Last gear of a small camera tilt drive: it turns the head's shaft through ±90°, at about 90°/s and up to 0.3 N m.

Take the outer face of the shaft's bearing as datum. The shaft is 7.99 mm across, plain, and reaches 10 mm beyond it. Only the bearing's inner ring turns, so keep clear of that face. The driving gear lies 16.2 mm from the shaft's axis, with 41 teeth of module 0.4, 20°, from 0.3 to 4.5 mm. The room round our gear has a radius of 9 mm, and a circuit board closes it at 13 mm.

The gear must come off again for service, and must not slip, or the motor loses its hold on the head. The angle sensor's magnet sits in the shaft's end. Greased, indoors of the seals. We build 300 a year.

Two axes 16.2 mm apart and 41 teeth on the other side leave 2 × 16.2/0.4 − 41 = 40 teeth, 16.8 mm over the tips.

At 0.3 N m a tooth carries 0.3/0.008 = 37.5 N. Over a 4.2 mm face that makes about 57 MPa at the root, which brass C360 bears, and it turns and hobs easily.

A hub 14 mm across makes the gear 8.2 mm long. It takes an M2.5 set screw, which locks the gear to the plain shaft and lets it come off again. The hub stays under the 15 mm root circle, so the hob can run out over it. With the gear's face 0.3 mm off the bearing, the hub ends at 8.5 mm: still on the shaft, and well short of the board. The bore is reamed to 8 mm.

The model, in CadQuery:

```python
"""Tilt wheel. z = 0 is the toothed face, 0.3 mm off the bearing's outer face; the hub points away from the bearing, to +z."""

from math import acos, cos, degrees, pi, radians, sin, tan
import cadquery as cq


def polar(r, angle):
    return r * cos(radians(angle)), r * sin(radians(angle))


TILT_BEARING = (8, 12, 3.5)
MODULE = 0.4
WHEEL_TEETH = 40
BACKLASH = 0.04
GEAR_FACE = 4.2
GEAR_HUB = 4
WHEEL_HUB_D = 14


def set_screw_hole(d, hub_d, z):
    return cq.Workplane("YZ", origin=(hub_d / 2, 0, z)).circle(d / 2).extrude(-(hub_d / 2 - 1))


def gear_outline(teeth, module=MODULE, backlash=BACKLASH):
    """Involute teeth of 20 degrees, one of them on +x."""
    pitch_r = module * teeth / 2
    base, root, tip = pitch_r * cos(radians(20)), pitch_r - 1.25 * module, pitch_r + module
    involute = lambda r: tan(acos(base / r)) - acos(base / r)
    half = lambda r: degrees((pi * module / 2 - backlash) / (2 * pitch_r) + involute(pitch_r) - involute(max(r, base)))
    radii = [root + (tip - root) * k / 4 for k in range(5)]
    outline = cq.Workplane("XY").moveTo(*polar(root, -half(root)))
    for k in range(teeth):
        a, b = 360 * k / teeth, 360 * (k + 1) / teeth
        outline = (
            outline.spline([polar(r, a - half(r)) for r in radii[1:]], includeCurrent=True)
            .threePointArc(polar(tip, a), polar(tip, a + half(tip)))
            .spline([polar(r, a + half(r)) for r in radii[-2::-1]], includeCurrent=True)
            .lineTo(*polar(root, b - half(root)))
        )
    return outline.close()


WHEEL_SCREW = set_screw_hole(2.5, WHEEL_HUB_D, GEAR_FACE + GEAR_HUB / 2)
bore = TILT_BEARING[0]

hub = cq.Workplane("XY").circle(WHEEL_HUB_D / 2).extrude(GEAR_FACE + GEAR_HUB)

result = (
    gear_outline(WHEEL_TEETH)
    .extrude(GEAR_FACE)
    .union(hub)
    .cut(WHEEL_SCREW)
    .cut(cq.Workplane("XY").circle(bore / 2).extrude(GEAR_FACE + GEAR_HUB))
)
```
